The front of a small humanoid robot's torso needs a cover that gives it a chest and hides the shoulder screws; it carries no load beyond a hand's touch, is used indoors, and 1,000 are needed a year. Measured from the midline, the hip axes' height and the front face of the torso wall, it is held at two M3 threads at (±57, 66.5) and must clear screw heads 2.4 mm high on that wall, whose edge is at ±68 and whose top is at 110. Arm brackets turn beyond ±75.75, hip forks sweep a 10.3 mm radius about (±31.25, 0) up to 9.9 mm in front of the wall, and a driven shaft for masks points forward at (0, 118.5).

A light cover with six bends suits 1.5 mm 5052, laser-cut and folded on the brake. At 1,000 a year no press tool is needed.

The wings stand on 3 mm spacers, which clears the 2.4 mm screw heads. The middle steps forward by 7 mm, so its back is 10 mm off the wall. The lower edge starts at 13 mm, 2.7 mm above the sweep of the hip forks.

The plate is 145 mm wide, which leaves 3.25 mm to each arm bracket. The wings' edges fold back to a depth of 8 mm and hide the edge of the torso wall.

A notch at the neck goes down to 90.5 mm, so a mask has 28 mm free below the shaft. The two screw holes are 3.4 mm wide, as the bends between them add scatter. They lie close to a bend, so the laser cuts them small and they are drilled out to size after folding.

The model, in CadQuery:

```python
"""Chest plate. y = 0 is the back of its wings; z is the height over the hip roll axes."""

import math
import cadquery as cq

T = 1.5  # sheet
BEND_R = 1.5  # inside the bends
M3_WIDE = 3.4
CHEST_LOW, CHEST_TOP, CHEST_X = 13, 112, 72.5
CHEST_FLAT, CHEST_STEP, CHEST_SLOPE = 41, 7, 30
CHEST_WAIST, CHEST_FLANK, CHEST_R = 30.5, 31, 10
WING_LOW, WING_FOLD = 69, 8
CHEST_NECK = ((33, 101), (14, 90.5))
CHEST_WINDOW = (17, 9.5, 75.5)  # width, height, z
CHEST_SLOTS = ((22.5, 8.5, 16.5, 53), (15, 7.5, 15.5, 40), (20, 8, 15, 27.5))  # width, height, x, z
CHEST_SPARES = ((7.7, 19), (58, 101))
CHEST_SCREW = (57, 66.5)


def tan(degrees):
    return math.tan(math.radians(degrees))


def both_sides(points):
    return [(side * x, y) for x, y in points for side in (1, -1)]


def symmetric(half):
    """A whole outline from the corners of its right half."""
    return [*half, *[(-x, *rest) for x, *rest in reversed(half)]]


def outline(*corners):
    """A sketch through corners (x, y) or (x, y, radius)."""
    points = [corner[:2] for corner in corners]
    shape = cq.Sketch().polygon([*points, points[0]])
    for x, y, radius in (corner for corner in corners if len(corner) == 3):
        shape = shape.vertices(cq.selectors.NearestToPointSelector((x, y, 0))).fillet(radius).reset()
    return shape


# the bent sheet, seen from above
outer_r = BEND_R + T
knee = CHEST_FLAT + CHEST_STEP / tan(CHEST_SLOPE)
miter = T / 2 * tan(CHEST_SLOPE / 2)
section = outline(*symmetric([
    (CHEST_FLAT - miter, -CHEST_STEP, BEND_R),
    (knee - miter, 0, outer_r),
    (CHEST_X - T, 0, BEND_R),
    (CHEST_X - T, WING_FOLD - T),
    (CHEST_X, WING_FOLD - T),
    (CHEST_X, -T, outer_r),
    (knee + miter, -T, BEND_R),
    (CHEST_FLAT + miter, -CHEST_STEP - T, outer_r),
]))
chest = cq.Workplane("XY").placeSketch(section).extrude(CHEST_TOP)

# the flank is one straight cut in the blank, which crosses two bends
wing = -T / 2
middle_r = BEND_R + T / 2
setback = middle_r * tan(CHEST_SLOPE / 2)
bend = middle_r * math.radians(CHEST_SLOPE)
ramp = CHEST_STEP / math.sin(math.radians(CHEST_SLOPE)) - 2 * setback
way_x, way_y = math.cos(math.radians(CHEST_SLOPE)), math.sin(math.radians(CHEST_SLOPE))
run, flank = 0, []  # x, y, direction of the sheet, z
for stretch, x, y, way in (
    (CHEST_FLAT - setback, CHEST_FLAT - setback, wing - CHEST_STEP, (1, 0, 0)),
    (bend, CHEST_FLAT + setback * way_x, wing - CHEST_STEP + setback * way_y, (way_x, way_y, 0)),
    (ramp, knee - setback * way_x, wing - setback * way_y, (way_x, way_y, 0)),
    (bend, knee + setback, wing, (1, 0, 0)),
):
    run += stretch
    flank.append((x, y, way, CHEST_LOW + (run - CHEST_WAIST) / tan(CHEST_FLANK)))
x, y, way, z = flank[-1]
flank.append((x + (WING_LOW - z) * tan(CHEST_FLANK), wing, (1, 0, 0), WING_LOW))
first_x, start, last_x = flank[0][0], flank[0][3], flank[-1][0]

# the outline, seen from the front
(neck_x, neck_z), floor = CHEST_NECK
front = outline(*symmetric([
    (CHEST_WAIST, CHEST_LOW, CHEST_R),
    (first_x, start),
    (last_x, start),
    (last_x, WING_LOW),
    (CHEST_X, WING_LOW),
    (CHEST_X, CHEST_TOP),
    (neck_x, CHEST_TOP, 2),
    (neck_x, neck_z, 2),
    (*floor, 2),
]))
behind = (0, CHEST_X, 0)
chest = chest.intersect(cq.Workplane("XZ", origin=behind).placeSketch(front).extrude(2 * CHEST_X))

# window, slots and screw holes
width, height, z = CHEST_WINDOW
chest = chest.cut(
    cq.Workplane("XZ", origin=behind).center(0, z).rect(width, height).extrude(2 * CHEST_X).edges("|Y").fillet(0.8)
)
for width, height, x, z in CHEST_SLOTS:
    for side in (1, -1):
        chest = chest.cut(
            cq.Workplane("XZ", origin=behind)
            .center(side * x, z)
            .rect(width, height)
            .extrude(2 * CHEST_X)
            .edges("|Y")
            .fillet(2)
        )
chest = chest.cut(
    cq.Workplane("XZ", origin=behind)
    .pushPoints(both_sides([*CHEST_SPARES, CHEST_SCREW]))
    .circle(M3_WIDE / 2)
    .extrude(2 * CHEST_X)
)

# flanks
for side in (1, -1):
    cuts = [
        cq.Workplane(cq.Plane((side * x, y, z - CHEST_TOP / 2), (0, 0, 1), (side * way[0], way[1], 0)))
        .rect(CHEST_TOP, 2 * T)
        .val()
        for x, y, way, z in flank
    ]
    chest = chest.cut(cq.Workplane(obj=cq.Solid.makeLoft(cuts, True)))

result = chest
```
